Please design the front cover for the upper part of a truck's tower. The datum is the axis of the tower's column: x forward, y outward, heights from the floor.

The column is a box of 200 along x and 100 along y. On its outer face it has M5 threads at x = 72, heights 1,300, 1,900 and 2,540. The housing below ends at 1,240 with its front at x = 192, and the cover should continue that front. A plate caps the tower at 2,600. On the inner side a flat liner, 2 thick, lies on the column and ends at x = 105.

A stripe of the black column, 100 wide and centred, stays visible on the outer face as the product's mark. Pallets pass in front at x = 247. The cover must come off forward without other parts being removed. 150 a year.

One U-shaped shell does it: an inner return of 85, a front of 104 and an outer side of 142, folded from 2 mm DC01. The two folds make a sheet of 1,358 length stiff enough to be held along one side only. It is laser-cut, bent on the press brake and powder coated.

The front stands at x = 192, in line with the housing below and 55 from a passing pallet. The outer side lies on the column and ends at x = 50, the edge of the black stripe. Three M5 screws hold it there.

The inner return ends at x = 107, 2 mm before the liner and in the same plane. It isn't screwed, so the shell slides off forward once the three screws are out. Gaps of 1 mm at the housing and the cap plate keep the paint from rubbing.

CAD program (CadQuery, mm):

```python
"""Far tower front.

The origin is the middle of the truck, at floor height; the column's axis stands at x = -572, y = 604.
"""

import cadquery as cq

SHEET, SHEET_BEND = 2, 3
TOWER_FRONT, TOWER_IN, TOWER_OUT, TOWER_TOP = -380, 552, 656, 2600
TOWER_RETURN = 85
COLUMN_X = -572
STRIPE_W = 100
TOWER_SCREWS_Z = (1300, 1900, 2540)
TOWER_SCREW_X = 72
POD_HIGH = 1240
CLEAR = {3: 3.4, 5: 5.5, 6: 6.6, 8: 9, 10: 11, 12: 13.5, 20: 22}

return_x = TOWER_FRONT - TOWER_RETURN
stripe_x = COLUMN_X + STRIPE_W / 2
bend = SHEET_BEND + SHEET

cover = (
    cq.Workplane("XY", origin=(0, 0, POD_HIGH + 1))
    .moveTo(return_x, TOWER_IN)
    .lineTo(TOWER_FRONT - bend, TOWER_IN)
    .tangentArcPoint((TOWER_FRONT, TOWER_IN + bend), relative=False)
    .lineTo(TOWER_FRONT, TOWER_OUT - bend)
    .tangentArcPoint((TOWER_FRONT - bend, TOWER_OUT), relative=False)
    .lineTo(stripe_x, TOWER_OUT)
    .lineTo(stripe_x, TOWER_OUT - SHEET)
    .lineTo(TOWER_FRONT - bend, TOWER_OUT - SHEET)
    .tangentArcPoint((TOWER_FRONT - SHEET, TOWER_OUT - bend), relative=False)
    .lineTo(TOWER_FRONT - SHEET, TOWER_IN + bend)
    .tangentArcPoint((TOWER_FRONT - bend, TOWER_IN + SHEET), relative=False)
    .lineTo(return_x, TOWER_IN + SHEET)
    .close()
    .extrude(TOWER_TOP - POD_HIGH - 2)
)

screw_holes = (
    cq.Workplane("XZ", origin=(0, TOWER_OUT, 0))
    .pushPoints([(COLUMN_X + TOWER_SCREW_X, z) for z in TOWER_SCREWS_Z])
    .circle(CLEAR[5] / 2)
    .extrude(SHEET)
)

result = cover.cut(screw_holes)
```
